A toy car is pushed along by air from a propeller on a small 3 V motor. Design the propeller. The datum is the motor's face at the shaft end, with distances rearwards.

- The shaft is 2 mm in diameter, chamfered, and ends at 9 mm. A bearing nose, 6.1 mm across, stands out to 1.6 mm.
- The car's deck ends level with the datum, so the blades must stay behind it.
- The shaft is 46 mm above the floor. The car may be 90 mm wide and 95 mm high, and the propeller may reach 30 mm back.
- The motor gives about 0.9 mN m at 6,600 rpm, 2 mN m stalled, and 12,000 rpm unloaded. Seen from behind the car, it turns clockwise.
- The car needs 0.03 N to start; aim for twice that. Air leaves rearwards.
- Children push it on by hand and may touch it while it turns.
- 50,000 a year.

Fingers and a volume of 50,000 a year both favour one PP moulding with blunt blades. The diameter is 80 mm, which leaves 6 mm to the floor; 90 mm would leave 1 mm.

Three blades, about 9 mm wide, twist from 24° at 14 mm radius to 15° at 32 mm. The pitch angle falls outwards because the tip moves faster through the same air. The blades are nowhere thinner than 0.7 mm at their edges. Thrust is estimated at 0.06 to 0.08 N and must be tested.

The bore is 2.05 mm, a slip fit, with three ribs whose crests leave 1.8 mm. The shaft flattens only those, so a hand can press it on despite moulding scatter. Stalled, they hold 2 mN m / 1 mm = 2 N. Thrust pushes the propeller further on, against a step 5.5 mm deep. That keeps the spinner 1.9 mm off the bearing nose.

The 17 mm spinner is hollow, with walls near 1.2 mm, to avoid sink marks. The sprue sits on its tip, so all blades fill alike.

CAD program (build123d, mm):

```python
"""Propeller: z = 0 is the spinner's open end, 3.5 mm behind the motor's face; the air leaves toward +z."""

import math
from build123d import *

LEAD_IN = 0.4
DRAFT = 1
SLOPE = math.tan(math.radians(DRAFT))
PROP_D = 80
PROP_BLADES = 3
PROP_BORE = 2.05
PROP_BORE_L = 5.5  # the shaft stops on a step in it
CRUSH_RIBS = 3  # along the bore; the shaft flattens their crests
CRUSH_D = 1.8  # between the crests
CRUSH_R = 0.4
PROP_CORE_D = 1.4  # cores the boss out beyond that step
SPINNER_D = 17
SPINNER_SKIRT = 6.5
SPINNER_DOME = 3
SPINNER_WALL = 1.2
PROP_BOSS_D = 4.2
BLADE_Z = 4  # where the blades' flat backs cross their own axes
BLADE_EDGE = 0.7
BLADE_CHORD = 14  # of the sections, before the outline trims them
BLADE_SECTIONS = ((5, 30, 0.9), (14, 24, 0.7), (23, 19, 0.55), (32, 15, 0.4), (41, 12, 0.25))  # radius, pitch angle, camber
BLADE_OUTLINE = ((7, -3.8), (14, -5), (24, -5.5), (33, -4.4), (37.5, -3), (39.4, -1.5), (PROP_D / 2, 0.6), (39.6, 2.1), (38.4, 2.8))  # along the leading edge and round the tip
BLADE_HEEL = (7, 3.8)  # the trailing edge runs straight to here
LOW = (Align.CENTER, Align.CENTER, Align.MIN)


def blade_plane(radius, angle):
    """A blade's section: x runs along the chord to the leading edge, y out of the cambered face."""
    pitch = math.radians(angle)
    return Plane((radius, 0, BLADE_Z), x_dir=(0, -math.cos(pitch), -math.sin(pitch)), z_dir=(1, 0, 0))


half, spinner_r = BLADE_CHORD / 2, SPINNER_D / 2
with BuildPart() as blade:
    for radius, angle, camber in BLADE_SECTIONS:
        with BuildSketch(blade_plane(radius, angle)):
            with BuildLine():
                Polyline((-half, BLADE_EDGE), (-half, 0), (half, 0), (half, BLADE_EDGE))
                ThreePointArc((half, BLADE_EDGE), (0, BLADE_EDGE + camber), (-half, BLADE_EDGE))
            make_face()
    loft()
    with BuildSketch():
        with BuildLine():
            Spline(*BLADE_OUTLINE, tangents=(Vector(BLADE_OUTLINE[1]) - BLADE_OUTLINE[0], Vector(BLADE_HEEL) - BLADE_OUTLINE[-1]))
            Polyline(BLADE_OUTLINE[-1], BLADE_HEEL, BLADE_OUTLINE[0])
        make_face()
    extrude(amount=BLADE_CHORD, both=True, mode=Mode.INTERSECT)
with BuildPart() as propeller:
    # Spinner, widest where the mould parts
    with BuildSketch(Plane.XZ):
        with BuildLine():
            crown_r = spinner_r - (SPINNER_SKIRT - BLADE_Z) * SLOPE
            Polyline((0, SPINNER_SKIRT + SPINNER_DOME), (0, 0), (spinner_r - BLADE_Z * SLOPE, 0), (spinner_r, BLADE_Z), (crown_r, SPINNER_SKIRT))
            EllipticalCenterArc((0, SPINNER_SKIRT), crown_r, SPINNER_DOME, arc_size=90)
        make_face()
    revolve(axis=Axis.Z)
    with PolarLocations(0, PROP_BLADES):
        add(blade.part)
    # Hollow under the dome, round a boss that grips the shaft
    with BuildSketch(Plane.XZ) as room:
        room_r, room_h = spinner_r - SPINNER_WALL, SPINNER_SKIRT + SPINNER_DOME - SPINNER_WALL
        Polygon((PROP_BOSS_D / 2, 0), (room_r, 0), (room_r - SPINNER_SKIRT * SLOPE, room_h - SPINNER_WALL), (PROP_BOSS_D / 2 + room_h * SLOPE, room_h), align=None)
        fillet(room.vertices().sort_by(Axis.Y)[-2:], SPINNER_WALL / 2)
    revolve(axis=Axis.Z, mode=Mode.SUBTRACT)
    with Locations(Plane.YX):
        CounterSinkHole(PROP_BORE / 2, PROP_BORE / 2 + LEAD_IN, PROP_BORE_L, 90)
    # Crush ribs, whose round noses lead the shaft in
    with PolarLocations(CRUSH_D / 2 + CRUSH_R, CRUSH_RIBS):
        with Locations((0, 0, LEAD_IN + CRUSH_R)):
            Sphere(CRUSH_R)
            Cylinder(CRUSH_R, PROP_BORE_L - LEAD_IN - CRUSH_R, align=LOW)
    Cylinder(PROP_CORE_D / 2, room_h, align=LOW, mode=Mode.SUBTRACT)

result = propeller.part
```
